Three rails run from front to back in the base of a 320 kg wet bench and carry its 10 mm plastic floor, so 60 are needed a year. Each fits between two cross rails, 38.1 mm square and 989.8 mm apart, with its top level with theirs; from the middle of that gap, the floor is held down 300 mm to either side by 4.8 mm tapping screws. Allow for two full canisters of 13 kg on the middle of one rail; near each end of the outer two a castor pushes up with 785 N, 89 mm to the side of the rail's centre line when on its foot and up to 137 mm when on its wheel, in a room that is wet daily and has dilute ammonia, peroxide and acid about.

The rail must span 990 mm, resist a castor that pushes beside it, and hold screws in its top. A closed square tube, 38.1 x 1.5 mm, does all three and needs only sawing and drilling. It is 304 stainless, because paint put on after welding would miss the inside of the tube, and the floor's screws would cut through it and let the fumes in.

If the rail alone took a castor's twist, at most 785 N x 137 mm = 108 N m, the shear would be 108,000/(2 x 36.6² x 1.5) = 27 MPa. An open channel of the same wall would be far weaker in twist. The canisters bend it with 260 x 990/4 = 64 N m, or 26 MPa on a section modulus of 2,470 mm³.

Two 3.8 mm pilot holes in the top, 600 mm apart, let the floor's screws cut their own thread. A third 3.8 mm hole, in one side 150 mm from an end, vents the hot gas while both ends are welded shut.

The model, in OpenSCAD:

```openscad
// Base rail, drawn along z about its middle; its top faces +y.

$fn = 96;

WALL = 10;  // polypropylene sheet
DEPTH = 1100;
REAR = DEPTH - WALL;
TUBE = 38.1;
TUBE_WALL = 1.5;
TUBE_R = 3;
FRAME_Y = 24;
POST_Y = [FRAME_Y + TUBE / 2, REAR - TUBE / 2];
TAPPING_PILOT = 3.8;
FLOOR_SCREW_PITCH = 300;

length = POST_Y[1] - POST_Y[0] - TUBE;
pilots = [-FLOOR_SCREW_PITCH, FLOOR_SCREW_PITCH];
eps = 0.01;

module rounded_square(size, r) {
    offset(r = r)
        square(size - 2 * r, center = true);
}

module pilot() {
    translate([0, 0, -2 * TUBE_WALL])
        cylinder(d = TAPPING_PILOT, h = 2 * TUBE_WALL + eps);
}

module tube() {
    difference() {
        linear_extrude(height = length, center = true)
            difference() {
                rounded_square(TUBE, TUBE_R);
                rounded_square(TUBE - 2 * TUBE_WALL, TUBE_R - TUBE_WALL);
            }

        translate([TUBE / 2, 0, length / 2 - 150])
            rotate([0, 90, 0])
                pilot();

        for (z = pilots)
            translate([0, TUBE / 2, z])
                rotate([-90, 0, 0])
                    pilot();
    }
}

tube();
```
